A bench machine's case has a folded skin, closed at its left by this wall, which carries the hot plate's load down to the feet.

Coordinates in mm: x inward from the wall's outer face, y from the case front, z from the bottom cover's underside.
- The 1.52 thick skin lies over the wall's edge. Its outer profile: front y 0, deck z 20, riser y 160 up to z 60, slope 52°, roof z 140. Inside radii against the wall are 1 at the front, 2.52 at the riser's foot, 6 at both ends of the slope.
- Bottom cover: top at z 1.52, M4 screws at x 10, y 50 and 230.
- Rear cover: inner face at y 278.48, M4 screws at x 10, z 20 and 120.
- Nuts 8.7 across stand on the bottom cover at x 24, y 20 and 260, above the feet. They must stay with the cover when it comes off.
- A foot pushes up with as much as 200 N.
- 150 needed a year.

The wall needs an edge that follows the skin and two faces that take screws. One laser-cut blank of 1.52 mm DC01 steel with two bends gives all three. The web's outline is the skin's inner profile, so the skin rests on its edge and a weld closes the corner.

The bottom flange is 32 mm wide. It has to reach past the feet at 24 mm, so that a foot presses the cover against the flange and not against open air. An 11 mm hole above each foot clears the 8.7 mm nut, which therefore leaves with the cover.

The rear flange needs only its row of screws at 10 mm, so 18 mm is enough. Both flanges have 5.4 mm holes for M4 clinch nuts, because 1.52 mm of sheet is too thin for a durable thread. The flanges stop short of each other at the rear corner, which leaves both bends free.

CAD program (CadQuery, mm):

```python
"""Left side."""

from math import radians, tan
import cadquery as cq

T = 1.52  # 16 gauge steel
BEND_R, SOFT_R = 1, 6  # inside radii: square bends; the slope's two bends
BEND_OUT = BEND_R + T
BOTTOM_FLANGE, REAR_FLANGE = 32, 18
CLINCH = {3: 4.2, 4: 5.4, 5: 6.4}  # clinch nut holes by thread
WIDTH, DEPTH, HEIGHT = 200, 280, 140
DECK_Z, RISER_Y, KNEE_Z, SLOPE = 20, 160, 60, 52
BROW_Y = RISER_Y + (HEIGHT - KNEE_Z) / tan(radians(SLOPE))
BACK_Y = DEPTH - T
COVER_SCREW_X, BOTTOM_SCREW_Y, REAR_SCREW_Z = WIDTH / 2 - 10, (50, 230), (20, 120)
FOOT_X = 76
FOOT_INSET = 20
FOOT_NUT_ROOM = 11  # hole in the side's flange: the feet stay on the bottom cover when it comes off
FOOT_Y = (FOOT_INSET, DEPTH - FOOT_INSET)


def bend_section(plane, along_x, along_y):
    """A square bend in the sheet, its outside corner at the origin."""
    return (
        cq.Workplane(plane)
        .moveTo(along_x, 0)
        .lineTo(BEND_OUT, 0)
        .tangentArcPoint((0, BEND_OUT), relative=False)
        .lineTo(0, along_y)
        .lineTo(T, along_y)
        .lineTo(T, BEND_OUT)
        .tangentArcPoint((BEND_OUT, T), relative=False)
        .lineTo(along_x, T)
        .close()
    )


def side_web():
    """The flat of a side, inside its two bends."""
    bends = [((T, DECK_Z - T), BEND_R),
             ((RISER_Y + T, DECK_Z - T), BEND_OUT),
             ((RISER_Y + T, KNEE_Z - T * tan(radians(90 - SLOPE) / 2)), SOFT_R),
             ((BROW_Y + T * tan(radians(SLOPE) / 2), HEIGHT - T), SOFT_R)]
    low, back = T + BEND_OUT, BACK_Y - BEND_OUT
    web = (
        cq.Workplane("YZ")
        .polyline([(T, low), (back, low), (back, HEIGHT - T), *[at for at, _ in reversed(bends)]])
        .close()
        .extrude(T)
    )
    for at, radius in bends:
        web = web.edges("|X").edges(cq.selectors.NearestToPointSelector((T / 2, *at))).fillet(radius)
    return web


# flange for the bottom cover
bottom_flange = bend_section(
    cq.Plane(origin=(0, T, T), xDir=(1, 0, 0), normal=(0, -1, 0)), BOTTOM_FLANGE, 2 * BEND_OUT
).extrude(-(BACK_Y - BEND_OUT - T))

# flange for the rear cover
rear_flange = bend_section(
    cq.Plane(origin=(0, BACK_Y, T + BEND_OUT), xDir=(1, 0, 0), normal=(0, 0, -1)), REAR_FLANGE, 2 * BEND_OUT
).extrude(-(HEIGHT - 2 * T - BEND_OUT))

foot_holes = (
    cq.Workplane("XY", origin=(0, 0, T))
    .pushPoints([(WIDTH / 2 - FOOT_X, y) for y in FOOT_Y])
    .circle(FOOT_NUT_ROOM / 2)
    .extrude(T)
)
bottom_screw_holes = (
    cq.Workplane("XY", origin=(0, 0, T))
    .pushPoints([(WIDTH / 2 - COVER_SCREW_X, y) for y in BOTTOM_SCREW_Y])
    .circle(CLINCH[4] / 2)
    .extrude(T)
)
rear_screw_holes = (
    cq.Workplane("XZ", origin=(0, BACK_Y, 0))
    .pushPoints([(WIDTH / 2 - COVER_SCREW_X, z) for z in REAR_SCREW_Z])
    .circle(CLINCH[4] / 2)
    .extrude(T)
)

result = (
    side_web()
    .union(bottom_flange)
    .union(rear_flange)
    .cut(foot_holes)
    .cut(bottom_screw_holes)
    .cut(rear_screw_holes)
)
```
